Design the cylindrical wall of a cryopump's vacuum housing, 300 a year. Its lower end stands on a shoulder in an inlet flange of 200 mm bore, which it continues without a step; 237 mm higher it carries the rim of an end plate, centred by a 199.6 mm spigot that enters 6 mm. Both joints are welded vacuum tight, and the flange's recess will be cut to suit the wall. There is high vacuum inside and 1 bar outside, which also presses the end plate down, and bolt heads on a 241.3 mm circle need room outside.

External pressure is the load that matters, because a thin tube buckles long before it yields. I take 1.5 mm 304L sheet, laser cut, rolled to a 200 mm bore and closed by one seam weld. For a 203 mm tube held round at both ends, 237 mm apart, the elastic buckling pressure is about 2.6 × 193,000 × (1.5/203)^2.5 / 1.13 = 2.1 MPa, or 21 bar. A rolled and welded tube is never quite round, so I want that distance from 1 bar.

The atmosphere also pushes the end plate down with 3.2 kN, only 3.4 MPa over the wall's section.

Both ends are cut plain and square. The flange's shoulder and the plate's rim locate them, and the spigot rounds the upper end for welding. At 203 mm outside, the wall leaves 19 mm to the bolts' axes, enough for a 3/4 inch hexagon head, which needs 16.5.

The part in CadQuery (millimetres):

```python
"""Shell."""

import cadquery as cq

SHELL_D, SHELL_T = 203, 1.5
PLATE_TOP = 249
PLATE_RIM = 4
SHELL_Z = 8
SHELL_BORE = SHELL_D - 2 * SHELL_T
SHELL_L = PLATE_TOP - PLATE_RIM - SHELL_Z

result = cq.Workplane("XY").circle(SHELL_D / 2).circle(SHELL_BORE / 2).extrude(SHELL_L)
```
